- Carries the battery under a toy quadcopter; a child changes it by hand, without tools.
- Datum: craft's centre, z up from the floor, x toward the tail.
- Cell: 43 x 25 x 9 mm, centred, lying on z = 24, with leads at its tail end. A foam pad 2 mm thick at its nose end is squeezed by 0.6 mm.
- Frame above: four posts, 3.8 mm across, end at x ±9, y ±17, z = 24, and take 1.7 x 5 screws from below. The frame's beams start at z = 33.6.
- Battery socket: 10 x 10.2 x 5.2 mm, back at y = -21.5, centred on x = 2.4. It is glued to the tray, and its plug is pulled toward -y.
- A 15 g camera hangs below and needs 18 mm above the floor.
- Hard landings must not throw the cell out.
- 100,000 a year.

The door is the problem: it must hold a 21 g cell in a crash and open for a child. I leave the tail end open and cut a tongue, 16 mm wide, out of the 1.4 mm floor. It carries a hook 3 mm high behind the cell, with ramps that the cell rides in over.

In ABS, with the tongue 31 mm long to its tip, about 4 N pressed down there lowers the hook by 3 mm. The stress at the root is 4 x 31 x 0.7 / 3.66 = 24 MPa, which ABS stands many times.

The bay is 44.4 mm long and 26 mm wide inside, so the pad keeps the cell against the hook. Walls 8.5 mm high stop short of the frame's beams. Four ears with low collars find the posts before the screws go in. A wing on the -y side holds the socket between two cheeks and a back stop, which takes the push of the plug; glue under the socket and at the cheeks takes the pull.

Everything opens up or down, so a plain two-part injection mould makes it.

The part in build123d (millimetres):

```python
"""Battery tray."""

import functools
import math
from build123d import *

DRAFT = 1
WALL = 1.2
ROOT_R = 0.4
GLUE = 0.1
CLEAR = 1.9
BOSS_D = 3.8
POST_X, POST_Y = 9, 17
SUPPLY_PADS = [(0.9, -16.3), (3.9, -16.3)]
CELL, CELL_Z, BAY_W = (43, 25, 9), 24, 26
PAD, PAD_SQUEEZE = (2, 16, 6), 0.6
BAY_FRONT = -CELL[0] / 2 - PAD[0] + PAD_SQUEEZE
TRAY_T, TRAY_H, EAR_D, TRAY_PLAY = 1.4, 8.5, 6.4, 0.2
LATCH_W, LATCH_ROOT, LATCH_H, LATCH_GAP, LATCH_TIP = 16, -1.5, 3, 1.2, 8  # 4 N on the tip frees the cell
HOOK_W, RAMPS, CHEEK_H = 10, 3, 4.5
SOCKET = (10, 10.2, 5.2)
SOCKET_AT = (sum(x for x, _ in SUPPLY_PADS) / 2, -21.5)


def drafted(sketch, height, angle=DRAFT):
    """The sketch raised by height (lowered, if that is negative), with every wall leaning in."""
    way = (0, 0, math.copysign(1, height))
    with BuildPart() as prism:
        extrude(sketch, amount=abs(height), dir=way)
        draft([f for f in prism.faces() if abs(f.normal_at().Z) < 0.5], Plane((0, 0, sketch.faces()[0].center().Z), z_dir=way), angle)
    return prism.part


@functools.cache
def make_battery_tray():
    """The cover under the cell: open at the tail, where a latch in its floor keeps the cell in. A wing holds the socket out between two arms, where fingers reach the plug."""
    end, half, under = CELL[0] / 2, BAY_W / 2, CELL_Z - TRAY_T
    ears = [(x * POST_X, y * POST_Y) for x in (1, -1) for y in (1, -1)]
    (x, y), cradle = SOCKET_AT, SOCKET[1] + 2 * GLUE
    with BuildSketch(Plane.XY.offset(CELL_Z)) as walls:
        with Locations((end, 0)):
            Rectangle(end - BAY_FRONT + WALL, BAY_W + 2 * WALL, align=(Align.MAX, Align.CENTER))
            Rectangle(end - BAY_FRONT, BAY_W, align=(Align.MAX, Align.CENTER), mode=Mode.SUBTRACT)
    with BuildSketch(Plane.XY.offset(CELL_Z)) as cheeks:
        with Locations((x, y)):
            with GridLocations(cradle + WALL, 0, 2, 1):
                Rectangle(WALL, SOCKET[0], align=(Align.CENTER, Align.MAX))
            Rectangle(WALL, 3, align=(Align.CENTER, Align.MIN))
    windows = (BAY_FRONT + LATCH_ROOT) / 2 - 1
    with BuildPart() as tray:
        # Floor, with ears, the socket's wing, the latch's tongue and three vents
        with BuildSketch(Plane.XY.offset(under)):
            with Locations((end, 0)):
                Rectangle(end - BAY_FRONT + WALL, BAY_W + 2 * WALL, align=(Align.MAX, Align.CENTER))
            with Locations(*ears):
                Circle(EAR_D / 2)
            with Locations((x, -half)):
                Rectangle(cradle + 2 * WALL, SOCKET[0] - y - half, align=(Align.CENTER, Align.MAX))
            with Locations((LATCH_ROOT, 0)):
                Rectangle(end - LATCH_ROOT + LATCH_TIP, LATCH_W, align=(Align.MIN, Align.CENTER))
            with Locations((LATCH_ROOT + end, 0)):
                with GridLocations(0, LATCH_W + LATCH_GAP, 1, 2):
                    SlotOverall(2 * end, LATCH_GAP, mode=Mode.SUBTRACT)
            with Locations((windows, 0)):
                with GridLocations(0, 7, 1, 3):
                    SlotOverall(13, 4, mode=Mode.SUBTRACT)
        extrude(amount=TRAY_T)
        add(drafted(walls.sketch, TRAY_H, DRAFT * 0.75))
        fillet([e for e in tray.edges() if abs(e.center().Z - CELL_Z) < 0.01 and (abs(abs(e.center().Y) - half) < 0.01 and e.length > end or abs(e.center().X - BAY_FRONT) < 0.01)], ROOT_R)
        # The latch's hook, with ramps that the cell rides in over
        with BuildSketch(Plane.XY.offset(CELL_Z)):
            with Locations((end, 0)):
                Rectangle(WALL, HOOK_W, align=(Align.MIN, Align.CENTER))
        extrude(amount=LATCH_H)
        for k in range(RAMPS):
            with BuildSketch(Plane.XZ.offset((HOOK_W - WALL) * (k / (RAMPS - 1) - 0.5))):
                with Locations((end + WALL, CELL_Z)):
                    Polygon((0, 0), (LATCH_TIP - WALL - 0.3, 0), (0, LATCH_H), align=None)
            extrude(amount=WALL / 2, both=True)
        # Collars that locate the frame's posts, and the socket's cheeks and back stop
        with BuildSketch(Plane.XY.offset(CELL_Z)):
            with Locations(*ears):
                Circle(EAR_D / 2)
                Circle(BOSS_D / 2 + TRAY_PLAY, mode=Mode.SUBTRACT)
        extrude(amount=WALL)
        add([drafted(cheek, CHEEK_H, DRAFT * 0.55) for cheek in cheeks.sketch.faces()])
        with Locations(*[(*e, CELL_Z) for e in ears]):
            Hole(CLEAR / 2)
    return tray.part


result = make_battery_tray()
```
